The nose propeller of a survey drone is held on a 5 mm motor shaft by a slotted collet. We need the piece that squeezes the collet shut and passes the clamping force on from the propeller's yoke.

Datum is the collet's rear end, forward positive. There the collet is 12.5 mm across. It narrows by 1 mm in every 4 mm of length until it meets a 9.96 mm spigot, which runs on forward into the yoke. The yoke's flat rear face, 20 mm across, lies at 20 mm.

A nut on the collet's M8 thread, tightened to 6 N m, pulls the collet forward with about 3.75 kN. The assembly turns at up to 9,000 rpm inside a 24 mm opening, and a fixed wall stands 2 mm behind the datum. 400 a year.

This is a round part at high speed, so I turn it from 6061-T6 bar and finish the outside and the bore on one axis.

The bore copies the collet's taper, from 12 mm at the mouth to 10 mm, and then runs straight at 10 mm on the spigot. That straight part keeps the ring true to the shaft. The ring starts 2 mm ahead of the collet's rear end, which leaves room for it to be drawn further on, and it ends flush at 20 mm, where the yoke bears.

With friction of 0.15, 3.75 kN wedges the taper to about 50 MPa. At 16 mm outside, the 2 mm wall at the mouth sees 50 x (8² + 6²)/(8² - 6²) = 180 MPa, against a yield of about 275. The yoke presses on the end face with 3,750 N over 123 mm², about 31 MPa. A 4 mm gap remains all round in the opening.

The model, in build123d:

```python
"""Collet ring. Drawn where it sits on the collet; the yoke bears on its far end."""

from build123d import *

ADAPTER_D = 12.5
ADAPTER_L = 20
TAPER = 1 / 4
RING_D = 16
RING_START = 2
SPIGOT_D = 10
CHAMFER = 0.5


def taper_z(d):
    """Where the collet's taper has this diameter."""
    return (ADAPTER_D - d) / TAPER


RING_MOUTH = ADAPTER_D - TAPER * RING_START

r, bore = RING_D / 2, SPIGOT_D / 2
with BuildPart() as piece:
    with BuildSketch(Plane.XZ):
        Polygon((RING_MOUTH / 2, RING_START), (r - CHAMFER, RING_START), (r, RING_START + CHAMFER), (r, ADAPTER_L), (bore, ADAPTER_L), (bore, taper_z(SPIGOT_D)), align=None)
    revolve(axis=Axis.Z)

result = piece.part
```
